Two servo valves work in parallel on one actuator, and this piece connects them to the manifold below. Positions are from the centre of its underside: x across, y rearward, z up.
- Manifold: 11 mm ports, each with a 17 mm O-ring seat in the manifold, for pressure at (25, −8), return (0, −12), chambers (±15, 9). M6 screws come up at (±37, −26) and (±8, 26); fast 6 mm pins at (±38, 20), spacing ±0.05.
- Valves, ISO 10372-04: ports on a 22.2 mm circle, pressure on top; M8 screws at 44.4 × 65, reaching 10 mm in; O-ring seats in the valve; a 2.5 mm locating pin that stands out 2 mm, 9.9 left of the circle's centre and 12.7 above it as one faces the block. Each is 90 wide over its caps and 76 high. Their polarity can be set in the wiring.
- On top, a small block taps both chamber lines at x = ±11.1 and has M4 screws at (±26, ±9). It is flat underneath, so its two 5 × 1.5 O-rings need seats here.
- Pressure 280 bar, 127 l/min in all.
- One per actuator, twelve a year.

Putting one valve on the front and one on the rear lets both share four ports drilled straight through. That mirrors the chamber ports for the rear valve, which is corrected by wiring it the other way round.

The block is C45, 90 × 64 × 80 mm: as wide as a valve and 4 mm taller. It is milled on six sides, and the four sealing faces are ground. At 64 mm thick, the valves' screw holes end about 4 mm short of the pressure riser.

Return and chamber risers meet their ports directly. The pressure riser stands off to the side, so a 10 mm cross drilling links it to the top port, closed by a G1/4 plug. Four O-ring seats of 17 mm could lift with 25 kN at full pressure, within what four M6 screws of class 12.9 clamp. A hole and a slot take the two pins. Chamber tappings are 4 mm, drilled from above.

The model, in CadQuery:

```python
"""Valve block. Both valves share its four through ports, so the rear one is wired with the opposite polarity."""

from math import cos, radians, sin, tan
import cadquery as cq

LEAD = 0.5  # lead-in on the dowels' hole and slot, and chamfer on the block's edges
REAM_STOCK, REAM_CLEAR = 0.15, 0.6  # the drilled hole under a reamed one is so much narrower and deeper
DOWEL_PLAY, DOWEL_FLOAT = 0.04, 1  # the slot for the second dowel of a pair: its play across, and each way along it
LINE_Y = -12
SMALL_PIN_D, SMALL_PIN_L = 6, 16
BLOCK_W, BLOCK_T, BLOCK_H = 90, 64, 80
RISER_D = 11
RISER_P, RISER_T, RISER_A, RISER_B = (25, -8), (0, LINE_Y), (-15, 9), (15, 9)
BLOCK_SCREWS = [(-37, -26), (37, -26), (-8, 26), (8, 26)]
BLOCK_PINS = [(-38, 20), (38, 20)]
SIDE_PLUG_Y, SIDE_PLUG_Z = -12, 52.5
TAPPING_D = 4
BYPASS_SCREW_X = 26
BYPASS_SCREW_Y = 9
VALVE_PORT_R, VALVE_PORT_D, VALVE_SCREW_X, VALVE_SCREW_Y, VALVE_PIN = 11.1, 8, 22.2, 32.5, (-9.9, 12.7)
TAPPING_SEAT = (8, 1.15)
THREADS = {"M4": (4, 0.7, 3.3), "M6": (6, 1, 5), "M8": (8, 1.25, 6.8), "G1/4": (13.16, 1.337, 11.8)}
RIGHT = (1, 0, 0)
UP = (0, 0, 1)
DOWN = (0, 0, -1)
SIDES = (1, -1)


def polar(r, angle):
    return r * cos(radians(angle)), r * sin(radians(angle))


def circle_of(d, count, start=0):
    return [polar(d / 2, start + 360 * k / count) for k in range(count)]


def corners_of(x, y):
    return [(x, y), (-x, y), (-x, -y), (x, -y)]


def at_z(points, z):
    return [(x, y, z) for x, y in points]


def chamfered_block(width, depth, height, edge):
    """A block on z = 0 whose chamfers meet in mitres, as a cutter leaves them."""
    block = cq.Workplane("XY").box(width, depth, height, centered=(True, True, False))
    return (
        block.edges("|Z").chamfer(edge)
        .intersect(block.edges("|Y").chamfer(edge))
        .intersect(block.edges("|X").chamfer(edge))
    )


def drill(body, at, out, d, depth, side=None):
    """Drills holes with a 140 degree point; side is the wall above the drilled bore, as (radius, z)."""
    r = d / 2
    tool = (
        cq.Workplane("XZ")
        .polyline([(0, 0), *(side or [(r, 0)]), (r, -depth), (0, -depth - r / tan(radians(70)))])
        .close()
        .revolve(360, (0, 0, 0), (0, 1, 0))
        .val()
    )
    for point in at:
        body = body.cut(cq.Workplane(obj=tool.moved(cq.Plane(point, normal=out).location)))
    return body


def stepped(body, at, out, d, depth, wide_d, wide_depth):
    side = [(wide_d / 2, 0), (wide_d / 2, -wide_depth), (d / 2, -wide_depth)]
    return drill(body, at, out, d, depth, side)


def tapped(body, at, out, thread, length, depth=None):
    major, pitch, d = THREADS[thread]
    return stepped(body, at, out, d, depth or round(length + 2 * pitch), major, length)


def reamed(body, at, out, d, depth):
    r = d / 2
    side = [(r + LEAD, 0), (r, -LEAD), (r, -depth), (r - REAM_STOCK, -depth)]
    return drill(body, at, out, d - 2 * REAM_STOCK, depth + REAM_CLEAR, side)


VALVE_Z = BLOCK_H / 2
VALVE_PORTS = circle_of(2 * VALVE_PORT_R, 4)  # B, P, A, T
VALVE_SCREWS = corners_of(VALVE_SCREW_X, VALVE_SCREW_Y)
TAPPINGS = [(side * VALVE_PORT_R, 0) for side in SIDES]
BYPASS_SCREWS = corners_of(BYPASS_SCREW_X, BYPASS_SCREW_Y)
SIDE_PLUG = [(BLOCK_W / 2, SIDE_PLUG_Y, SIDE_PLUG_Z)]

body = chamfered_block(BLOCK_W, BLOCK_T, BLOCK_H, LEAD)

# risers
body = drill(body, at_z([RISER_P], 0), DOWN, RISER_D, SIDE_PLUG_Z + 2)
body = drill(body, at_z([RISER_T], 0), DOWN, RISER_D, round(VALVE_Z - VALVE_PORT_R) + 1)
body = drill(body, at_z([RISER_A, RISER_B], 0), DOWN, RISER_D, VALVE_Z + 2)

# block screws
body = tapped(body, at_z(BLOCK_SCREWS, 0), DOWN, "M6", 15)

# block pins: a reamed hole places the block, and a slot that points at it keeps it from turning
pin_depth = SMALL_PIN_L / 2 + 2
slot_w = SMALL_PIN_D + DOWEL_PLAY
mouth_w = slot_w + 2 * LEAD
body = reamed(body, at_z(BLOCK_PINS, 0), DOWN, SMALL_PIN_D, pin_depth)
slot_plane = cq.Workplane("XY", origin=(*BLOCK_PINS[1], 0))
body = body.cut(slot_plane.slot2D(2 * DOWEL_FLOAT + slot_w, slot_w).extrude(pin_depth))
body = body.cut(slot_plane.slot2D(2 * DOWEL_FLOAT + mouth_w, mouth_w).extrude(LEAD, taper=45))

# side plug and pressure link
body = tapped(body, SIDE_PLUG, RIGHT, "G1/4", 14, 22)
body = drill(body, SIDE_PLUG, RIGHT, 10, BLOCK_W / 2 + 2)

# tappings and bypass screws
body = stepped(body, at_z(TAPPINGS, BLOCK_H), UP, TAPPING_D, BLOCK_H - VALVE_Z, *TAPPING_SEAT)
body = tapped(body, at_z(BYPASS_SCREWS, BLOCK_H), UP, "M4", 9, 11)

# valve ports, through from face to face
body = body.cut(
    cq.Workplane("XZ", origin=(0, 0, VALVE_Z))
    .pushPoints(VALVE_PORTS)
    .circle(VALVE_PORT_D / 2)
    .extrude(BLOCK_T / 2 + 1, both=True)
)

# valve screws and valve pin on both faces
for side in SIDES:
    face = side * BLOCK_T / 2
    out = (0, side, 0)
    body = tapped(body, [(x, face, VALVE_Z + z) for x, z in VALVE_SCREWS], out, "M8", 12, 14)
    body = drill(body, [(-side * VALVE_PIN[0], face, VALVE_Z + VALVE_PIN[1])], out, 3.5, 3)

result = body
```
